A conveyor belt's hinge rods float sideways. This part keeps each one in, yet lets a fitter release it with a 3 x 0.5 mm screwdriver. It sits in a slot in the belt's edge and turns on a fixed 2.2 mm post. From the post's axis, with x toward the rod and y into the belt, the edge face is at y -2.6 and the slot, 3.6 mm high, runs from x -4.85 to 2.45. Behind y 0 the room widens at 45° to x -5.7 and, toward the rod, to a 6.15 mm radius. The 4.6 mm rod lies at x 5.85, 0.8 mm above mid-slot, ends at y 4.4 when centred, floats 1.2 mm either way and pushes out with 20 N; a wall at y 1.125, up to x 3.35, can take that. The left edge is a mirror image. Shut, nothing may stand out. Wet and soapy; 1,000,000 a year.

It must snap, latch and survive reopening, so it is a springy acetal moulding: a flat lever 3.4 mm thick. Being symmetric about its middle plane, it parts there without undercuts, and turned over it fits the left edge.

An open collar, 2.25 mm in the bore with a 1.9 mm throat, snaps round the post. The throat faces the rod, square to its thrust, so the thrust can't pull the collar off. The head is 2.07 mm deep and rests on the wall. Its face reaches 1.6 mm past it: 20 × 1.6/2.44 = 13 MPa in bending.

A 1.2 mm finger curls from the head round the collar. Its barb hooks 0.6 mm behind the slot's end, with a 45° flank that wedges further in when the head is pushed. The finger ends in a tab with a notch of 0.4 mm radius, where the blade levers the barb free.

The part in CadQuery (millimetres):

```python
"""Clip. A flat lever that snaps onto the post and turns about z; turned over, it serves the left edge."""

from math import atan2, cos, degrees, hypot, radians, sin, sqrt
import cadquery as cq

PITCH = 19.05
SLOT_L = 10.7
POST_X = 13.2
SLOT_END = PITCH - SLOT_L - POST_X
CLIP_T = 3.4
COLLAR_D = 4.6
TAB = (-3.7, -1.7)
NOTCH, NOTCH_R = (-4.5, -1), 0.4  # in the tab's flank, for a 3 x 0.5 blade
COLLAR_BORE, THROAT, THROAT_FLARE = 2.25, 1.9, 25
HEAD_L, HEAD_R, HEAD_BACK, HEAD_FACE = 5.5, 5.9, COLLAR_BORE / 2, 3.2
FINGER_R, FINGER_T, FINGER_ROOT = 4.15, 1.2, 78
BARB, BARB_LAND, BARB_RAMP = 0.6, 0.4, 1.6

inner, outer = FINGER_R - FINGER_T / 2, FINGER_R + FINGER_T / 2
jaw = (sqrt(THROAT * (COLLAR_BORE - THROAT)), HEAD_BACK - THROAT)
tip = (SLOT_END - BARB, BARB)


def polar(r, angle):
    return r * cos(radians(angle)), r * sin(radians(angle))


# The head bars the rod's way out
head = (
    cq.Workplane("XY")
    .box(HEAD_L, HEAD_FACE, CLIP_T, centered=(False, False, True))
    .intersect(cq.Workplane("XY").circle(HEAD_R).extrude(CLIP_T / 2, both=True))
)

# The finger curls from the head round the collar and ends in the tab
finger = (
    cq.Workplane("XY")
    .moveTo(-outer, 0)
    .threePointArc((0, outer), (outer, 0))
    .close()
    .extrude(CLIP_T / 2, both=True)
)
slit_r, slit_w = (inner + COLLAR_D / 2) / 2, inner - COLLAR_D / 2
root = polar(slit_r, FINGER_ROOT)
bulge = polar(slit_w / 2, FINGER_ROOT - 90)
middle = (FINGER_ROOT + 180) / 2
slit = (
    cq.Workplane("XY")
    .moveTo(-inner, 0)
    .threePointArc(polar(inner, middle), polar(inner, FINGER_ROOT))
    .threePointArc((root[0] + bulge[0], root[1] + bulge[1]), polar(COLLAR_D / 2, FINGER_ROOT))
    .threePointArc(polar(COLLAR_D / 2, middle), (-COLLAR_D / 2, 0))
    .close()
    .extrude(CLIP_T / 2, both=True)
)
tab_x, tab_y = TAB[0] + FINGER_R, TAB[1]
tab = (
    cq.Workplane("XY")
    .center((TAB[0] - FINGER_R) / 2, TAB[1] / 2)
    .slot2D(hypot(tab_x, tab_y) + FINGER_T, FINGER_T, degrees(atan2(tab_y, tab_x)))
    .extrude(CLIP_T / 2, both=True)
)

# A blade in the notch bears on the tab's nose, and so turns the clip open
notch = cq.Workplane("XY").moveTo(*NOTCH).circle(NOTCH_R).extrude(CLIP_T / 2, both=True)

# A push on the head wedges the barb's 45 degree flank in; only the tab draws it back
barb = (
    cq.Workplane("XY")
    .polyline([
        tip,
        (tip[0] + FINGER_T, tip[1] - FINGER_T),
        (tip[0] + BARB_RAMP, tip[1] + BARB_LAND + BARB_RAMP),
        (tip[0], tip[1] + BARB_LAND),
    ])
    .close()
    .extrude(CLIP_T / 2, both=True)
)

# The collar opens toward the head, square to the rod's thrust
collar = cq.Workplane("XY").circle(COLLAR_D / 2).extrude(CLIP_T / 2, both=True)
bore = cq.Workplane("XY").circle(COLLAR_BORE / 2).extrude(CLIP_T / 2, both=True)
flare = polar(HEAD_R, -THROAT_FLARE)
throat = (
    cq.Workplane("XY")
    .polyline([
        (0, HEAD_BACK),
        jaw,
        (jaw[0] + flare[0], jaw[1] + flare[1]),
        (HEAD_R, HEAD_BACK),
    ])
    .close()
    .extrude(CLIP_T / 2, both=True)
)

result = (
    head.union(finger)
    .cut(slit)
    .union(tab)
    .cut(notch)
    .union(barb)
    .union(collar)
    .cut(bore)
    .cut(throat)
)
```
